- Closes the end of a prosthetic ankle's pivot pin and keeps the pin from wandering sideways.
- Datum: the outer face of the fork cheek, at the height of the pin's axis. The face leans in by 2° toward the top.
- It sits in a round recess in the cheek, 15.5 mm across and 3.25 mm deep. The pin, 10 mm across, ends 3.2 mm below the face and has an M4 thread.
- An M4 button-head screw holds it: head 7.6 mm across and 2.2 mm high.
- Nothing may stand proud of the cheek, because the foot's foam wall moves close by.
- The first cap goes on before the pin is pushed in, and must then let a fitter turn the pin to line up its flats. It also has to be held while its screw is tightened.
- Side loads are small. Sweat and rain; 6,000 a year.

With little load and constant damp, this is a turning job in 303 stainless, which cuts cleanly and needs no hardening.

The disc is 15 mm across, so it drops into the recess with 0.25 mm to spare all round. It bears on the pin's end, 3.2 mm below the cheek's face. A disc of that thickness would finish level with the face at the pin's axis, but at the recess's upper edge the leaning face has fallen back by 7.75 × tan 2° = 0.27 mm, and the cap would stand proud there by that much. So the disc is 2.8 mm thick: this sinks cap and screw head by 0.4 mm at the axis, and still leaves the cap 0.13 mm below the face at the upper edge. An 8 mm recess, 2.2 mm deep, hides the screw head. The 0.6 mm of metal under it, squeezed flat against the pin, takes the clamping force.

Two 1.8 mm blind holes, 11 mm apart, take a pin spanner, which turns the pin during assembly and holds the cap while the screw is tightened. They fit between the recess and the rim with 0.6 mm of wall inside and 1.1 mm outside. They are drawn 2.2 mm deep with flat floors, over 0.6 mm of metal. A common drill's point is 0.54 mm long and would all but break through, so its tip must stop at 2.2 mm, which leaves the spanner 1.66 mm of full bore. Both rims have a 0.4 mm chamfer, so the cap enters easily and its rim can't cut the foam. The mouths of the recess and the spanner holes are drawn square, and need their edges broken by 0.1 mm.

CAD program (CadQuery, mm):

```python
"""End cap, drawn from its own outer face, which sits 0.4 mm below the datum."""

import cadquery as cq

CAP_D = 15
CAP_RECESS_D = 8
SPANNER_PITCH = 11
SPANNER_D = 1.8
CAP_T = 2.8  # 0.4 less than the pin's depth, to stay below the leaning cheek
CAP_RECESS = 2.2
SPANNER_DEPTH = 2.2
SCREW_HOLE_D = 4.5
LEAD_IN = 0.4

cap = (
    cq.Workplane("XY")
    .circle(CAP_D / 2)
    .extrude(-CAP_T)
    .edges("%CIRCLE")
    .chamfer(LEAD_IN)
    .faces(">Z")
    .workplane(origin=(0, 0, 0))
    .cboreHole(SCREW_HOLE_D, CAP_RECESS_D, CAP_RECESS)
    .faces(">Z")
    .workplane(origin=(0, 0, 0))
    .rarray(SPANNER_PITCH, 1, 2, 1)
    .hole(SPANNER_D, SPANNER_DEPTH)
)

result = cap
```
